A small uncrewed boat must float with its hull flooded. Four equal blocks along its sides supply part of the lift.

- Together at least 22 litres; 120 blocks a year.
- Datum: x outboard from the centre plane, z up from the ground, y aft.
- Two blocks a side fill y = 120 to 700, end to end.
- At y = 120 the hull's inner side passes through (x 330, z 296) and (367, 365). Its bottom is at z = 231 where x = 291. Further aft the hull is wider, and the second pair may stand 6 mm further out.
- Deck fittings hang down to z = 401, outboard of x = 348.
- The hatch opening, 616 x 450 mm, reaches x = 225; keep the space below it free.
- Blocks enter through that hatch after the hull is closed.
- Salt water may stand around them for days.
- The hull is HDPE, and the blocks are tacked to it with hot air.

Lift that survives a flooded hull has to come from closed cells, so the block is solid closed-cell polyethylene foam, sawn from plank. A straight prism needs only bevel cuts and no mould.

Its section follows the hull at y = 120, the narrow end. Corners at (330, 296) and (368, 365) lie against the side there with up to 1 mm of wedge. The same section serves all four places. The wedge alone doesn't hold a block: its centre of gravity, at x = 282, lies inboard of all that it rests on, from x = 291 outward, and it would tip in under the hatch. The hot-air tacks hold it, and they take because foam and hull are both polyethylene.

The inner face stands at x = 228, 3 mm outside the hatch opening. The top outer corner is cut from (368, 365) to (298, 436); left square, it would run into the deck fittings.

The section is 21,000 mm². At 290 mm long that gives 6.1 litres a block, 24.4 for four. Two blocks fill the 580 mm side, and each passes the hatch easily.

CAD program (build123d, mm):

```python
"""Side foam. x and z are as it stands in the boat; y = 0 is the middle of the block's length."""

from build123d import *

WALL = 5
KEEL_Z = 200  # flat of the bottom
FLOOR_Z = KEEL_Z + WALL
FOAM = {
    "bow": ([(6, FLOOR_Z), (98, FLOOR_Z), (193, 249), (300, 355), (300, 423), (6, 423)], (-350, -135)),
    "shoulder": ([(242, 230), (350, 365), (298, 461), (242, 461)], (-130, 120)),
    "side": ([(228, 233), (291, 233), (330, 296), (368, 365), (298, 436), (228, 436)], (120, 410)),  # and a second pair behind these
    "stern": ([(620, 216), (773, 216), (791, 235), (815, 362), (620, 362)], (-223, 223)),
}
name = "side"

section, (start, end) = FOAM[name]
with BuildPart() as foam:
    with BuildSketch(Plane.XZ):
        Polygon(*section, align=None)
    extrude(amount=(end - start) / 2, both=True)

result = foam.part
```
